- Joins a small lock cylinder to the hook that clamps a rock hammer onto its arm.
- From the middle outwards: the cylinder's bushed eye, 50 mm wide with a 40 mm bore; 2 mm free on each side; then two hook plates, each 40 mm thick with a 40 mm bore.
- Fixed jaw plates stand 103 mm from the middle on both sides, and the hook swings between them. With the hook shut, the pin's axis lies 26 mm outside their edge, which leaves its end open to a grease gun.
- The cylinder pushes with up to 116 kN. The hook swings by about 30°, under hammer shocks.
- The eye needs grease, from a gun, through an M10 × 1 nipple that stands out by 12 mm.
- The pin is fitted before the hook goes between the jaws, and must come out again for repair.
- Six a year, amid stone dust.

Bending governs. With each hook plate's reaction taken at its middle, the pin sees 58 kN × 34.5 mm = 2.0 kN·m, or about 320 MPa at 39.8 mm diameter. That is too near the yield of plain structural steel, so it is 42CrMo4, turned, hardened and ground.

The hook plates' outer faces are 134 mm apart. Two circlip grooves, 135 mm apart inside, hold the pin with 1 mm of play, and 5 mm of steel remains outside each groove. The whole pin is 148.7 mm long. With the nipple it reaches 86 mm from the middle, so it passes the jaws with 17 mm to spare. Circlips need no room for a flag or a screw head, and come off with pliers.

Grease enters one end and runs along the axis to a 4 mm outlet at the middle of the eye. That hole weakens the most bent section, which I accept because the grease is needed there. Chamfers of 1.5 mm lead the pin in.

The part in build123d (millimetres):

```python
"""Lock rod pin."""

import math
from collections import namedtuple
from build123d import *

Turned = namedtuple("Turned", "outside inside grooves recesses", defaults=((), (), ()))
Drilled = namedtuple("Drilled", "at along d depth blind thread pitch honed point", defaults=(False, 0, 0, False, 118))
UP = (0, 0, 1)
LIFT_Y = 540
FOOT_PIN, MID_PIN, ELBOW_PIN, RAM_PIN, WRIST_PIN, HOOK_PIN, LOCK_PIN = 130, 120, 110, 100, 90, 70, 40
BUSH_WALL = 10
PIN_PLAY = 0.2
BUSH_FLANGE, SHIM, FLOAT = 2.5, 3, 0.5  # the flange takes the thrust
SIDE_GAP = BUSH_FLANGE + SHIM + FLOAT
LUG = 40
HEAVY_LUG = 50
CHEEK_Y = 378
BOOM_WIDTH = 580
BOOM_SIDE = 20
FOOT_TUBE_D = 280
CHEEK_BOSS_D, CROSS_TUBE_D = 200, 240
JIB_WIDTH = 480
JIB_SIDE = 20
JIB_TUBE_D = 240
STICK_WIDTH = 340
ELBOW_TUBE_D = 200
TIP_TUBE_D = 180
ROCKER_TUBE_D = 150
LINK_BOSS_D = 146
EAR, SPACER_PLATE, JAW_PLATE, HOOK_PLATE, COLLAR_D, LOCK_EYE = 30, 35, 40, 40, 160, 50
HOOK_HUB_D = 112
HOOK_GAP = LOCK_EYE / 2 + 2


class Ram(namedtuple("Ram", "name bore rod tube stroke pin eye neck bolt stop_tube")):
    """A cylinder's sizes; its stations are measured along the axis from the barrel's pin. Inside."""
    piston_length, rod_seat, gland_length, gland_flange, hollow = 115, 74, 109, 84, 27

    eye_r = property(lambda s: s.pin / 2 + s.eye / 2)
    cap_face = property(lambda s: s.neck + 71)
    gland_face = property(lambda s: s.cap_face + s.piston_length + s.stop_tube + s.stroke)
    barrel_start = property(lambda s: s.neck + 65)
    barrel_length = property(lambda s: s.gland_face + s.gland_flange - s.barrel_start)
    closed = property(lambda s: s.gland_face + s.gland_length + 10 + s.neck)
    rod_length = property(lambda s: s.closed - s.neck - s.cap_face - s.rod_seat)
    cap_port = property(lambda s: s.neck + 27)
    head_port = property(lambda s: s.gland_face - 20)
    port_face = property(lambda s: s.tube / 2 - 4)
    boss_face = property(lambda s: s.tube / 2 + 20)
    feed_axis = property(lambda s: s.boss_face + ELBOW_RISE)
    bolt_end = property(lambda s: s.rod_seat + s.bolt + 8)


BIG = Ram("Main", bore=180, rod=110, tube=220, stroke=1300, pin=RAM_PIN, eye=110, neck=150, bolt=64, stop_tube=0)
SMALL = Ram("Wrist", bore=160, rod=90, tube=194, stroke=870, pin=WRIST_PIN, eye=100, neck=130, bolt=52, stop_tube=110)
ELBOW_RISE = 30


def half_section(shape):
    with BuildSketch(Plane.XZ) as face:
        inside = shape.inside or [(0, shape.outside[0][1]), (0, shape.outside[-1][1])]
        Polygon(*[(d / 2, z) for d, z in [*shape.outside, *inside[::-1]]], align=None)
        for d, z0, z1 in shape.grooves:
            Polygon((d / 2, z0), (d, z0), (d, z1), (d / 2, z1), align=None, mode=Mode.SUBTRACT)
        for d, z0, z1 in shape.recesses:
            Polygon((0, z0), (d / 2, z0), (d / 2, z1), (0, z1), align=None, mode=Mode.SUBTRACT)
    return face.sketch


def chamfered(d, z0, z1, edge):
    """A diameter with both ends broken; for a bore the edge is negative."""
    return [(d - 2 * edge, z0), (d, z0 + abs(edge)), (d, z1 - abs(edge)), (d - 2 * edge, z1)]


def stepped(*steps, start=0):
    """Diameters that follow each other from start, each as (diameter, up to z)."""
    return [p for (d, z), (_, before) in zip(steps, [(0, start), *steps]) for p in ((d, before), (d, z))]


PITCH = {3: 0.5, 5: 0.8, 6: 1, 8: 1.25, 10: 1.5, 12: 1.75, 16: 2, 20: 2.5, 24: 3, 30: 3.5, 36: 4}


def blind_tapped(at, along, d, thread, pitch=None, depth=None):
    pitch = pitch or PITCH[d]
    return Drilled(at, along, d, depth or thread + 3 * pitch, True, thread, pitch)


def drills(holes):
    """What the drills take away; a blind hole ends in the drill's point."""
    tools = []
    for hole in holes:
        core = hole.d - hole.pitch
        side = [(hole.d, 0), (hole.d, hole.depth)]
        if hole.blind:
            side = stepped((hole.d, hole.thread), (core, hole.depth)) if hole.thread else side
            side.append((0, hole.depth + core / 2 / math.tan(math.radians(hole.point / 2))))
        with BuildPart() as tool:
            with BuildSketch(Plane.XZ):
                Polygon((0, 0), *[(d / 2, z) for d, z in side], *[(0, hole.depth)] * (not hole.blind), align=None)
            revolve(axis=Axis.Z)
        tools.append(Plane(origin=hole.at, z_dir=hole.along) * tool.part)
    return tools


LIFT_GAP = BIG.eye / 2 + SIDE_GAP
CHEEK_BOSS_THICK = LIFT_Y - LIFT_GAP - CHEEK_Y - HEAVY_LUG
BOSSES = {
    "cheek boss": (CHEEK_BOSS_D, RAM_PIN, CHEEK_BOSS_THICK),
    "foot tube": (FOOT_TUBE_D, FOOT_PIN + 2 * BUSH_WALL, 2 * (CHEEK_Y - SIDE_GAP)),
    "cross tube": (CROSS_TUBE_D, RAM_PIN, 2 * (LIFT_Y - LIFT_GAP)),  # one piece from one lift cylinder's eye to the other's
    "jib root tube": (JIB_TUBE_D, MID_PIN + 2 * BUSH_WALL, BOOM_WIDTH - 2 * (BOOM_SIDE + SIDE_GAP)),
    "elbow tube": (ELBOW_TUBE_D, ELBOW_PIN + 2 * BUSH_WALL, JIB_WIDTH - 2 * (JIB_SIDE + LUG + SIDE_GAP)),
    "rocker tube": (ROCKER_TUBE_D, WRIST_PIN + 2 * BUSH_WALL, STICK_WIDTH + 4),
    "tip tube": (TIP_TUBE_D, WRIST_PIN + 2 * BUSH_WALL, STICK_WIDTH + 4),
    "link tube": (LINK_BOSS_D, WRIST_PIN + 2 * BUSH_WALL, STICK_WIDTH + 4),
    "link boss": (LINK_BOSS_D, WRIST_PIN + 2 * BUSH_WALL, (STICK_WIDTH + 4 - SMALL.eye) / 2 - SIDE_GAP),
    "coupler collar": (COLLAR_D, WRIST_PIN, EAR),
}
WRIST_GAP = BOSSES["tip tube"][2] / 2 + SIDE_GAP
JAW_Y = WRIST_GAP - SPACER_PLATE - JAW_PLATE
BOSSES["hook hub"] = (HOOK_HUB_D, HOOK_PIN + 2 * BUSH_WALL, 2 * (JAW_Y - SIDE_GAP))
CLIP_PINS = {"lock pin": 2 * (JAW_Y + JAW_PLATE) + 1, "lock rod pin": 2 * (HOOK_GAP + HOOK_PLATE) + 1}
CLIP_GROOVE, CLIP_WIDTH, CLIP_LAND = 37.5, 1.85, 5
CLIP_PIN_SINK = {"lock pin": 32, "lock rod pin": 0}  # how deep the grease nipple lies in the far end


def clip_pin_section(name):
    half = CLIP_PINS[name] / 2
    end = half + CLIP_WIDTH + CLIP_LAND
    return Turned(chamfered(LOCK_PIN - PIN_PLAY, -end, end, 1.5), (),
                  [(CLIP_GROOVE, -half - CLIP_WIDTH, -half), (CLIP_GROOVE, half, half + CLIP_WIDTH)])


def clip_pin_holes(name):
    """From the nipple to the middle of the eye."""
    end, sink = clip_pin_section(name).outside[-1][1], CLIP_PIN_SINK[name]
    floor = end - max(sink - 2, 0)
    well = [Drilled((0, 0, -end), UP, 20, end - floor, True)] if sink else []
    return [*well, blind_tapped((0, 0, -floor), UP, 10, 12, 1, floor + 3), Drilled((LOCK_PIN / 2, 0, 0), (-1, 0, 0), 4, LOCK_PIN / 2)]


shape = clip_pin_section("lock rod pin")
holes = clip_pin_holes("lock rod pin")

with BuildPart() as piece:
    revolve(half_section(shape), Axis.Z)
    if holes:
        add(drills(holes), mode=Mode.SUBTRACT)

result = piece.part
```
